This level shaft crosses the hopper of a seed drone and swings a stirring blade, driven from one end with up to 3.2 N m. From the hopper's middle, two 608 bearings (8 mm bore, 7 mm wide) are centred at 175.1 mm either way, with lip seals for an 8 mm shaft just inboard that are pushed on over the ends; a coupler of 6.35 mm bore starts at 183.1 mm on the drive side, 12 mm deep, with an M4 set screw halfway, and the 60 mm wide blade bolts on at the middle by two M4 screws 40 mm apart. Damp, abrasive seed surrounds it, 40 are made a year, and the workshop's lathe takes only short work.

A shaft 378 mm long is beyond this lathe, so the bearing journals should need no turning. Bright 303 bar of 7.938 mm is used as sold. It is 0.06 mm under the bearings' bore, a gap that retaining compound fills, and 303 resists damp and machines easily.

The bar is sawn, then stood on the mill for its ends. A 3 mm cone at each end, down to 6.3 mm, opens the seal lips without cutting them. On the drive side the 6.3 mm continues as a tip for the coupler. Its flat, for the set screw, is below the seals' size, so its edges pass under the lips.

At that flat a 5.55 mm circle still fits in the section, so torsion stays below 96 MPa. Lying down, the shaft gets a 62 mm flat at the middle, 2.8 mm from the axis, which seats the blade and stops it turning. Two M4 threads go through it.

The model, in CadQuery:

```python
"""Agitator shaft, drawn upright: z = 0 is the hopper's middle, the drive end is up, and the blade's flat faces +x."""

import math
import cadquery as cq


def tan(degrees):
    return math.tan(math.radians(degrees))


HOPPER_Y = 210
KNEE_Z = 305
FACE_SLOPE = 50
COUPLER_DEPTH = 12
COUPLER_SCREW = 6
AGITATOR_Z = 256
AGITATOR_D = 7.938
AGITATOR_FLAT = 2.8
AGITATOR_SCREW_Y = 20
AGITATOR_TIP_D = 6.3
AGITATOR_TIP_FLAT = 2.4
AGITATOR_CONE = 3
BARREL_L = 27
PADDLE_W = 60


def hopper_y(z):
    return HOPPER_Y - (KNEE_Z - z) * tan(FACE_SLOPE)


BEARING_Y = hopper_y(AGITATOR_Z) + BARREL_L
AGITATOR_FRONT, AGITATOR_COUPLER = -BEARING_Y - AGITATOR_CONE - 1, BEARING_Y + AGITATOR_CONE + 1.5


def solid_section(profile):
    points = [(0, profile[0][1]), *profile, (0, profile[-1][1])]
    return cq.Workplane("XZ").polyline(points).close()


SET_FLAT_L = 7
AGITATOR_END, STIRRER_FLAT_L = AGITATOR_COUPLER + COUPLER_DEPTH, PADDLE_W + 2


def agitator_tip(end, shoulder):
    """From an end of the agitator shaft to the top of its cone."""
    way, radius = math.copysign(1, end), AGITATOR_TIP_D / 2
    journal = [(radius, end)] if end != shoulder else []
    return [*journal, (radius, shoulder), (AGITATOR_D / 2, shoulder - way * AGITATOR_CONE)]


AGITATOR_TIPS = agitator_tip(AGITATOR_FRONT, AGITATOR_FRONT), agitator_tip(AGITATOR_END, AGITATOR_COUPLER - 0.5)

stirrer_flat = (
    cq.Workplane("YZ", origin=(AGITATOR_FLAT, 0, 0))
    .rect(AGITATOR_D, STIRRER_FLAT_L)
    .extrude(AGITATOR_D)
)
set_flat = (
    cq.Workplane("ZX", origin=(0, AGITATOR_TIP_FLAT, AGITATOR_COUPLER + COUPLER_SCREW))
    .rect(SET_FLAT_L, AGITATOR_D)
    .extrude(AGITATOR_D)
)
screw_holes = (
    cq.Workplane("YZ")
    .pushPoints([(0, AGITATOR_SCREW_Y), (0, -AGITATOR_SCREW_Y)])
    .circle(4 / 2)
    .extrude(AGITATOR_D, both=True)
)

shaft = (
    solid_section(AGITATOR_TIPS[0] + AGITATOR_TIPS[1][::-1])
    .revolve(360, (0, 0), (0, 1))
    .cut(stirrer_flat)
    .cut(set_flat)
    .cut(screw_holes)
)

result = shaft
```
